The two handles of a pair of pliers must open by themselves. Design the spring. Origin at the pivot, y towards the handle ends, z across the thickness.

Each handle is 5.32 mm thick, from z = -2.66 to 2.66, with a 1.8 mm hole through it. The holes are at (±24.5, 25.5) open and (±15.8, 31.6) shut, each handle turning 17.3° inwards. At 80 mm from the pivot the push should stay between 1.5 and 5 N through the whole stroke.

Grip slabs lie on the handle faces. Their front edges run from (±25.5, 28.5) to (±22.5, 36) when open and turn with the handles, so stay clear of them. The jaws' forks slide on the same faces, between 2.76 and 5.42 mm either side of z = 0. When open, their tips reach y = 28.5 from x = ±10.3 to ±17.8, and their outer edges slope back to about (±23.3, 20.5). Shutting moves them 6.75 mm towards the middle and 3.3 mm towards the jaws, without turning. Stay clear of them too. Between the handles there is at least 20 mm of width from y = 40 to 75, even when shut. Keep within 8 mm of z = 0.

Damp workshop, hundreds of squeezes a session, 1,200 a year. It should go in without tools.

A torsion spring fits the gap and needs no seat: a free coil between the handles, with a hook into each hole. It is 1.4 mm stainless spring wire (301), coiled and bent on a wire former.

The coil is 11 mm outside with 5⅓ turns. It is wound 40° wider than it sits, so it still pushes when open, and closing winds it up by roughly another 37°. I estimate 1.7 N open and 3.1 N shut. The wire then carries about 240 N mm, or 900 MPa, near half its strength.

One leg lies over its handle and hooks down; the other lies under and hooks up. The hooks are 10 mm long and reach about 3.5 mm out of the far face, so they stay in.

Each leg has a knee 10 mm from the hook. A straight leg would run into the grip's front edge as the handles shut. When open, the leg passes the fork's tip with about 0.6 mm to spare, so it can't lean much further in. All bends have a 2 mm radius.

The model, in CadQuery:

```python
"""Spring."""

from math import cos, radians, sin
import cadquery as cq

SPRING_HOLE, SPRING_AT = 1.8, (24.5, 25.5)
WIRE, COIL, COIL_PITCH, FULL_TURNS = 1.4, 9.6, 1.45, 5
LEG_ANGLE, SHIN_ANGLE = 30, 57  # to the tool's axis
SHIN, HOOK, BEND = 10, 10, 2
WRAP = 360 * FULL_TURNS + 180 - 2 * LEG_ANGLE
LEG_Z = COIL_PITCH * WRAP / 720
HEEL = cq.Vector(SPRING_AT[0] + (SPRING_HOLE - WIRE) / 2, SPRING_AT[1], LEG_Z)
KNEE = HEEL + cq.Vector(-sin(radians(SHIN_ANGLE)), cos(radians(SHIN_ANGLE)), 0) * SHIN
LEG = (KNEE.x - COIL / 2 * cos(radians(LEG_ANGLE))) / sin(radians(LEG_ANGLE))
HIP = KNEE + cq.Vector(-sin(radians(LEG_ANGLE)), cos(radians(LEG_ANGLE)), 0) * LEG
COIL_Y = HIP.y - COIL / 2 * sin(radians(LEG_ANGLE))
TOE = HEEL - cq.Vector(0, 0, HOOK)

rise = LEG_Z - COIL_PITCH * LEG_ANGLE / 360
step = rise / FULL_TURNS  # height of each of the ten arcs, just over half a turn
turns = []
for k in range(2 * FULL_TURNS):
    start = 180 - 2 * LEG_ANGLE - 360 * k * step / COIL_PITCH
    turn = cq.Wire.makeHelix(COIL_PITCH, step, COIL / 2, lefthand=True)
    place = cq.Location(cq.Vector(0, COIL_Y, k * step - rise), cq.Vector(0, 0, 1), start)
    turns.append(turn.moved(place).Edges()[0])

leg = cq.Wire.makePolygon([TOE, HEEL, KNEE, HIP]).fillet(BEND).Edges()
leg.append(
    cq.Edge.makeSpline(
        [HIP, turns[-1].endPoint()],
        tangents=[HIP - KNEE, turns[-1].tangentAt(1) * -1],
    )
)
other_leg = [e.rotate(cq.Vector(0, 0, 0), cq.Vector(0, 1, 0), 180) for e in leg]
path = cq.Wire.assembleEdges([*leg, *turns, *other_leg])

spring = (
    cq.Workplane("XY", origin=TOE.toTuple())
    .circle(WIRE / 2)
    .sweep(path, transition="transformed")
)

result = spring
```
